An operator's touch screen sits in the sloping upper front of an instrument housing, 350 mm wide, and this part is that front. Taking the middle of its lower edge as datum, the roof meets it 150 mm up the slope, and the flat side panels meet it 28 mm behind its face, where the housing's corners are round with R28. The screen's glass, 165 x 100 mm, is centred 74 mm up and lies flush with the face; its four M2.5 standoffs stand at ±90 across and ±42 up from that centre and are screwed from the front. A bonded bezel of 197 x 116 mm then covers glass edge and screws. Wet wiping is routine, and the yearly need is 200.

The front and both round corners are one strip of 1.5 mm steel, laser-cut and rolled at the two corners. The welds to the sides then fall on flat ground 28 mm behind the face, where they can be ground flush before powder coating.

The opening is 167 x 102 mm, 1 mm clear of the glass all round. That leaves the bezel a bonding land of 15 mm at the sides and 7 mm above and below, which also closes the gap to wiping water.

The screws must vanish under a flat bezel, so their holes are countersunk. A small 4.5 mm head needs only 0.8 mm of the 1.5 mm sheet. The countersinks keep 4 mm of steel to the opening. The lower and upper edges are broken by 0.3 mm.

The model, in build123d:

```python
"""Screen panel, drawn upright: z runs up the slope and y runs back from the face. The origin lies on the face, 11.5 below the middle of the lower edge."""

import math
from build123d import *

UP = (0, 0, 1)
FRONT = (0, -1, 0)
BELOW = (Align.CENTER, Align.CENTER, Align.MAX)
SIDES = (-1, 1)
CLEAR = {2.5: 2.9, 3: 3.4, 4: 4.5, 5: 5.5}
COUNTERSINK = {2.5: 4.5, 3: 6.72}  # a small head for sheet, and ISO 10642
LEAD_IN = 0.5
WIDTH = 350
HEIGHT = 550
SHEET = 1.5
EDGE_BREAK = 0.3  # the housing's blanks are too large to tumble, and are brushed after the laser; drawn where a hand meets them
SEAM = 1  # the open gap under this panel's lower edge: room for two weldments and their powder
CORNER_R = 28
LEAN = 30  # screen face, roof, seam and soffit
COS = math.cos(math.radians(LEAN))
CREASE_Z = 410
CAP_W = 10.5 + SEAM
FACE_L = (HEIGHT - CREASE_Z) / COS
BEZEL_UP = 85.5
GLASS_W = 165
GLASS_H = 100
SCREEN_HOLES = [(sx * 90, sy * 42) for sx in SIDES for sy in SIDES]


def at(point, way=UP, across=None):
    """A place whose z points that way."""
    return Plane(point, x_dir=across, z_dir=way).location


def places(way, level, points):
    """Places on the face that looks that way at that level; a point gives the two other coordinates in order."""
    axis = [abs(v) for v in way].index(1)
    return [at((*p[:axis], level, *p[axis:]), way) for p in points]


def on(way, level, points):
    return Locations(*places(way, level, points))


def bore(d, depth):
    Cylinder(d / 2, depth, align=BELOW, mode=Mode.SUBTRACT)


def lead_in(d, size=LEAD_IN):
    Cone(d / 2, d / 2 + size, size, align=BELOW, mode=Mode.SUBTRACT)


def countersunk(m, depth):
    bore(CLEAR[m], depth)
    lead_in(CLEAR[m], (COUNTERSINK[m] - CLEAR[m]) / 2)


def front_plan(inset):
    """The housing's front with its two round corners, as far back as they reach."""
    with BuildSketch() as plan:
        with Locations((0, 2 * CORNER_R)):
            RectangleRounded(WIDTH - 2 * inset, 4 * CORNER_R - 2 * inset, CORNER_R - inset)
        Rectangle(WIDTH, CORNER_R, align=(Align.CENTER, Align.MIN), mode=Mode.INTERSECT)
    return plan.sketch


def wrap():
    with BuildSketch() as section:
        add(front_plan(0))
        add(front_plan(SHEET), mode=Mode.SUBTRACT)
    return section.sketch


def border(faces):
    """The edges where a skin of these faces ends."""
    edges = [edge for face in faces for edge in face.outer_wire().edges()]
    return [edge for edge in edges if edges.count(edge) == 1]


def break_edges(edges, size, butt_welds=()):
    """Edges that lie in the plane of a butt weld stay square, and so do all at size 0, which gives the piece as it is cut."""
    if size:
        chamfer([edge for edge in edges if all(abs(weld.to_local_coords(edge @ 0.5).Z) > size for weld in butt_welds)], size)


def break_wrap(strip, size):
    """Breaks the outer edges of a rolled strip, whose ends are welded."""
    skin = [f for f in strip.faces() if abs(f.normal_at().Z) < 0.01 and f.normal_at().Y < 0 and f.area > CORNER_R]
    break_edges(border(skin), size, [Plane.XZ.offset(-CORNER_R)])


edge = EDGE_BREAK

with BuildPart() as panel:
    extrude(Pos(0, 0, CAP_W) * wrap(), amount=FACE_L - CAP_W)
    break_wrap(panel, edge)
    with BuildSketch(Plane.XZ):
        with Locations((0, BEZEL_UP)):
            RectangleRounded(GLASS_W + 2, GLASS_H + 2, 2)
    extrude(amount=-SHEET, mode=Mode.SUBTRACT)
    with on(FRONT, 0, [(x, BEZEL_UP + up) for x, up in SCREEN_HOLES]):
        countersunk(2.5, SHEET)  # under the bezel

result = panel.part
```
